Below each motor of a toy quadcopter we need one piece that holds the motor up, encloses its leads and serves as a landing foot. Datum: rotor axis on the ground, +x to the body.

The motor is 7 mm across at x = 6.855, its lower end at z = 6.3, with two 0.7 mm leads coming out there. The holder round it ends at z = 8.5, with pilot holes for 1.4 x 4 screws at x = 7.2, y = ±6.1, and a gap toward the body, 4.9 mm wide at z = 17.2 and 5.2 at z = 8.5. The arm above is a half tube open downward at z = 17.2, with 0.8 mm walls. It is 4.7 mm across at x = 12.5, 5.8 from x = 24, and ends at 61.9. It must become a closed tube that carries 0.21 N m. The body clamps it from x = 49.5, with screws at x = 53.5, y = ±5. A guard ring's two barbs, 0.4 mm deep, hook under the tube at x = 40.3 to 42.1. The craft weighs 82 g. 400,000 a year.

The foot, the lead duct and the tube's lower half join up, so I mould them as one piece in PA6, with the core from above.

Three stepped ribs in the foot cap hold the motor at z = 6.3 and centre its end. The floor lies 4.3 mm lower, so the leads can turn under the motor without a kink. They rise through a duct, 4.7 mm wide at z = 17.2 and 5.0 at z = 8.5, that fills the gap in the holder with 0.1 mm of play a side, and run on inside the tube.

The lower half matches the arm's 0.8 mm wall. Four pairs of tongues, each 5 mm long and 0.8 mm high, locate it inside the upper half and give the glue a surface. Glued together, the two halves bend as one tube.

Square cheeks at x = 40 to 42 give the ring's barbs a ledge to slide under. Wings at the root take the body's screws, and ears 1.2 mm thick take the two at the foot. Each foot stands on four prongs, 1.2 mm high.

CAD program (CadQuery, mm):

```python
"""Arm cover."""

import math
import cadquery as cq

ROTOR_PITCH = 111
DIAGONAL = ROTOR_PITCH / math.sqrt(2)
DRAFT = 1
LEAN = math.tan(math.radians(DRAFT))
PLAY = 0.1
LEAD_IN = 0.3
CLEAR_D = 1.6
BOSS_D = 3.4
COLLAR_X = 40.3
BARB_L = 1.8
GLUE_LINE = 0.05
MODULE = 0.3
GEAR_TEETH = 36
PINION_TEETH = 9
SHIFT = 0.35
MOTOR_X = MODULE * ((GEAR_TEETH + PINION_TEETH) / 2 + SHIFT)
MOTOR_D = 7
MOTOR_L = 16.5
POD_WALL = 0.8
CUP_Z = 22.8
HOLDER_R = 4.45
HOLDER_Z = 8.5
EAR_X = 7.2
EAR_Y = 6.1
EAR_FOOT_Z = 7.3
ARM_Z, ARM_D, ARM_END = 17.2, 5.8, 61.9
ARM_ROWS = ((9, 4.7), (12.5, 4.7), (24, ARM_D), (ARM_END, ARM_D))  # x, diameter
LEDGE_Z = ARM_Z - ARM_D / 2
ROOT_R, WING_Y, WING_D, WING_T = 25, 5, 3.6, 0.7  # a screw on each side of the arm's root passes through frame, arm and cover
ROOT_X = DIAGONAL - ROOT_R
DUCT_X, DUCT_W = ARM_ROWS[1]
TONGUES, TONGUE_L, TONGUE_H, TONGUE_T = (26, 35, 48, 58), 5, 0.8, 0.65  # pairs of them stand in the arm's upper half
PRONG_H, PRONG_GAP = 1.2, 1.8
MOTOR_Z = CUP_Z - MOTOR_L
MOTOR_RIB_W, MOTOR_RIB_R = 0.8, 2.4


def both_sides(half):
    """An outline that is symmetric about x = 0, from its right half."""
    return [*half, *((-x, y) for x, y in reversed(half) if x)]


def level(z, at=(0, 0)):
    return cq.Workplane("XY", origin=(*at, z))


def post(at, diameter, start, end):
    """A drafted round post that has this diameter at its free end."""
    height = start - end
    cone = cq.Solid.makeCone(diameter / 2, diameter / 2 + height * LEAN, height, pnt=cq.Vector(*at, end))
    return cq.Workplane(obj=cone)


EARS = [(EAR_X, side * EAR_Y) for side in (-1, 1)]
WINGS = [(ROOT_X, side * WING_Y) for side in (-1, 1)]


def half_tube(inset, start, end):
    """The lower half of the round arm, from x = start to end; with an inset, its hollow."""
    rows = [(start, ARM_ROWS[0][1]), *ARM_ROWS[1:-1], (end, ARM_D)]
    section = [(start, 0), *((x, d / 2 - inset) for x, d in rows), (end, 0)]
    return level(ARM_Z).polyline(section).close().revolve(180, (0, 0, 0), (-1, 0, 0))


def arm_tongues():
    """Tongues of the cover's edges, with a lead-in, which locate the arm's upper half and are glued in it."""
    bore_r = ARM_D / 2 - POD_WALL
    inner_y = bore_r - TONGUE_T - GLUE_LINE
    section = [(inner_y - LEAD_IN / 2, ARM_Z - bore_r), (bore_r + PLAY, ARM_Z - POD_WALL), (bore_r + PLAY, ARM_Z), (bore_r - GLUE_LINE, ARM_Z),
               (bore_r - GLUE_LINE - PLAY / 2, ARM_Z + TONGUE_H / 2), (bore_r - LEAD_IN, ARM_Z + TONGUE_H), (inner_y, ARM_Z + TONGUE_H)]
    tongues = cq.Workplane("XY")
    for x in TONGUES:
        tongues.add(cq.Workplane("YZ", origin=(x, 0, 0)).polyline(section).close().extrude(TONGUE_L / 2, both=True))
    return tongues.combine().mirror("XZ", union=True)


FOOT_FLOOR_Z = PRONG_H + POD_WALL


def duct_plan(z, length, width):
    x0, x1, y = MOTOR_X, MOTOR_X + length, width / 2
    return cq.Wire.makePolygon([cq.Vector(*p, z) for p in ((x0, -y), (x1, -y), (x1, y), (x0, y))], close=True)


def cover_room():
    """The hollow of the foot cap, of its cable duct and of the arm's lower half."""
    top, length = ARM_Z + 1, DUCT_X - POD_WALL - MOTOR_X
    duct = (
        cq.Workplane(cq.Plane((MOTOR_X + length / 2, 0, top), (1, 0, 0), (0, 0, -1)))
        .rect(length, DUCT_W - 2 * POD_WALL + PLAY)
        .extrude(top - FOOT_FLOOR_Z, taper=DRAFT)
    )
    return (
        post((MOTOR_X, 0), MOTOR_D + 2 * PLAY, top, FOOT_FLOOR_Z)
        .union(duct)
        .union(half_tube(POD_WALL, MOTOR_X, ARM_END + 1))
    )


def make_arm_cover():
    motor, floor = (MOTOR_X, 0), FOOT_FLOOR_Z
    # foot cap with its ears, the duct that leads up to the arm, and the arm's lower half
    ears = (
        level(EAR_FOOT_Z)
        .pushPoints([(EAR_X, 0)]).slot2D(2 * EAR_Y + BOSS_D, BOSS_D, 90)
        .pushPoints(EARS).circle(CLEAR_D / 2)
        .extrude(HOLDER_Z - EAR_FOOT_Z)
    )
    duct = cq.Solid.makeLoft(
        [duct_plan(z, DUCT_X - MOTOR_X - (ARM_Z - z) * LEAN, DUCT_W + 2 * (ARM_Z - HOLDER_Z - abs(z - HOLDER_Z)) * LEAN)
         for z in (PRONG_H, HOLDER_Z, ARM_Z)], True)
    cover = (
        post(motor, 2 * HOLDER_R, HOLDER_Z, 0)
        .union(ears)
        .union(cq.Workplane(obj=duct))
        .union(half_tube(0, DUCT_X - POD_WALL / 2, ARM_END))
    )
    # cheeks for the collar's barbs, with a lead-in, and the wings at the root
    sections = []
    for x, inset in ((-PLAY - 2 * LEAD_IN, LEAD_IN), (-PLAY, 0), (BARB_L + PLAY, 0)):
        points = both_sides([(ARM_D / 2 - PLAY / 2 - inset, LEDGE_Z + inset), (ARM_D / 2 - inset, ARM_Z)])
        sections.append(cq.Wire.makePolygon([cq.Vector(COLLAR_X + x, y, z) for y, z in points], close=True))
    cheeks = cq.Solid.makeLoft(sections, True)
    wings = (
        level(ARM_Z - WING_T)
        .pushPoints([(ROOT_X, 0)]).slot2D(2 * WING_Y + WING_D, WING_D, 90)
        .pushPoints(WINGS).circle(CLEAR_D / 2)
        .extrude(WING_T)
    )
    cover = cover.union(cq.Workplane(obj=cheeks)).union(wings).cut(cover_room())
    # three stepped ribs hold the motor up against its shoulder and centre its lower end
    outer_r = HOLDER_R - LEAD_IN
    for inner_r, top in ((MOTOR_RIB_R, MOTOR_Z), (MOTOR_D / 2, HOLDER_Z - LEAD_IN)):
        cover = cover.union(
            level(floor, motor)
            .polarArray((inner_r + outer_r) / 2, 60, 360, 3)
            .rect(outer_r - inner_r, MOTOR_RIB_W)
            .extrude(top - floor)
        )
    cover = cover.union(arm_tongues())
    # four prongs to stand on
    cover = cover.cut(level(0, motor).circle(HOLDER_R - POD_WALL - LEAD_IN).extrude(PRONG_H))
    for angle in (45, 135):
        cover = cover.cut(
            level(0, motor).transformed(rotate=(0, 0, angle)).rect(3 * HOLDER_R, PRONG_GAP).extrude(PRONG_H)
        )
    return cover


result = make_arm_cover()
```
